A 36 mm gearmotor is lowered down a robot's hollow leg and must be fixed from above, where a long driver can pass beside it. The part that does this is joined to the motor at the bench. Seen along the motor's axis, the motor's face has a 20 mm pilot, 2 mm high, and four M3 threads on a 14 mm radius. Below lies a flat seat with two M4 threads, 25 mm to either side of the axis and 9 mm away from the leg's corner. The leg's inner faces pass 19.7 mm from the axis, at 45° to either side of that corner. The motor is centred by its coupling, so it needs up to 0.5 mm of sideways freedom before it is clamped. Peak torque is 5 N m; make 20 a year.

Everything under the motor has to be flush, because this piece lies flat on its seat. So the four M3 screws are countersunk from below. In 3 mm sheet the countersink is 1.7 mm deep and leaves metal under the head. Each of these screws takes 5/(4 × 0.014) = 89 N at peak torque.

The outline is laser-cut from 5052. Two edges run parallel to the leg's walls, 18.7 mm from the axis, which leaves 1 mm for the motor to shift. Two rounded corners reach out beside the motor to the M4 screws, where the driver comes down.

Those holes are 5 mm wide, which gives the 0.5 mm of freedom each way. The centre hole of 20.3 mm fits the pilot, so motor and flange move as one.

CAD program (CadQuery, mm):

```python
"""Motor flange."""

import cadquery as cq

SHEET = 3
MOTOR_FLOAT = 1
FLANGE_SCREWS = [(-9, -25), (-9, 25)]  # beside the motor, where a driver comes down the leg
MOTOR_PILOT = 20
MOTOR_SCREW_R = 14
CLEAR = {3: 3.4, 4: 4.5, 5: 5.5, 6: 6.6}
SUNK_HEAD = 2.24  # ISO 10642, times the thread


def make_motor_flange():  # screwed to its motor at the bench
    return (
        cq.Workplane("XY")
        .polyline([(26.5, 0), (-9, 35.5), (-20, 24.5), (-20, -24.5), (-9, -35.5)])
        .close()
        .extrude(SHEET)
        .edges("|Z and (not >X)")
        .fillet(7)
        .edges("|Z and >X")
        .fillet(16)
        .faces(">Z")
        .workplane(origin=(0, 0, 0))
        .hole(MOTOR_PILOT + 0.3)
        .pushPoints(FLANGE_SCREWS)
        .hole(4 + MOTOR_FLOAT)
        .faces("<Z")
        .workplane(origin=(0, 0, 0))
        .polarArray(MOTOR_SCREW_R, 0, 360, 4)
        .cskHole(CLEAR[3], SUNK_HEAD * 3, 90)
    )


result = make_motor_flange()
```
